A depth camera sits behind the black front panel of a delivery robot. Give it a window that looks like part of the panel. Datum: robot's centre line and floor.

The panel is 2.5 mm thick with an outer radius of 203. Its cut-out, seen from the front, has a lower edge that curves from (−73, 457) through (0, 421) to (73, 457). The upper edge is level at 474 and 108 wide between corners, with 25 mm rounds there and 2 mm at the side tips. Behind the panel at least 5 mm is free all round the cut-out.

The camera's face is 90 × 25 mm, centred at height 450, 190 mm in front of the centre line. The window is fitted from behind and wiped by cleaners. It must let the camera's light through. 2,000 a year.

The camera has to see out while guests see only an even dark front, so this is a separate moulding in dark-tinted PC. The grade must pass the camera's wavelengths, which needs a test with the real camera.

The piece is a stepped plug. Its front part fills the cut-out with 0.3 mm of play, 0.2 mm on the slanted sides near the tips, and ends at radius 203, flush with the panel, so a cloth finds no edge to catch on.

Behind, a flange 1.2 mm thick reaches 3 mm past the cut-out at top and bottom, narrows to about 2 mm on the slanted sides near the tips, and is bonded to the panel's back. It stays within the 5 mm that is free there, and a push from outside is the only load that works against the bond.

Over the clear area the window is 3.7 mm thick, and both faces are curved about the same axis, so the thickness is even. About 9 mm remains to the camera's face in the middle, and 4 mm at its ends.

The part in FreeCAD (millimetres):

```python
"""Camera window."""

import FreeCAD as App
import Part
from FreeCAD import Vector

FASCIA_R, FASCIA_T = 203, 2.5
WINDOW_W, WINDOW_LOW, WINDOW_TIP, WINDOW_TOP, WINDOW_BROW = 146, 421, 457, 474, 108
FAR = 600


def edges_at(shape, x, z):
    return [
        e for e in shape.Edges
        if abs(abs(e.CenterOfMass.x) - x) < 1e-3 and abs(e.CenterOfMass.z - z) < 1e-3
    ]


def drum(r):
    return Part.makeCylinder(r, 2 * FAR)


def smile(grow=0):
    tip, brow = (WINDOW_W / 2 + grow, WINDOW_TIP), (WINDOW_BROW / 2 + grow / 2, WINDOW_TOP + grow)
    left, right = Vector(-tip[0], 0, tip[1]), Vector(tip[0], 0, tip[1])
    arc = Part.Arc(left, Vector(0, 0, WINDOW_LOW - grow), right).toShape()
    lines = Part.makePolygon([right, Vector(brow[0], 0, brow[1]), Vector(-brow[0], 0, brow[1]), left])
    body = Part.Face(Part.Wire([arc] + lines.Edges)).extrude(Vector(0, -FAR, 0))
    body = body.makeFillet(25, edges_at(body, *brow))
    return body.makeFillet(2, edges_at(body, *tip))


inner = FASCIA_R - FASCIA_T
window = smile(-0.3).common(drum(FASCIA_R))
window = window.fuse(smile(3).common(drum(inner))).removeSplitter()  # bonding flange
window = window.cut(drum(inner - 1.2)).removeSplitter()

result = window
Part.show(result)
```
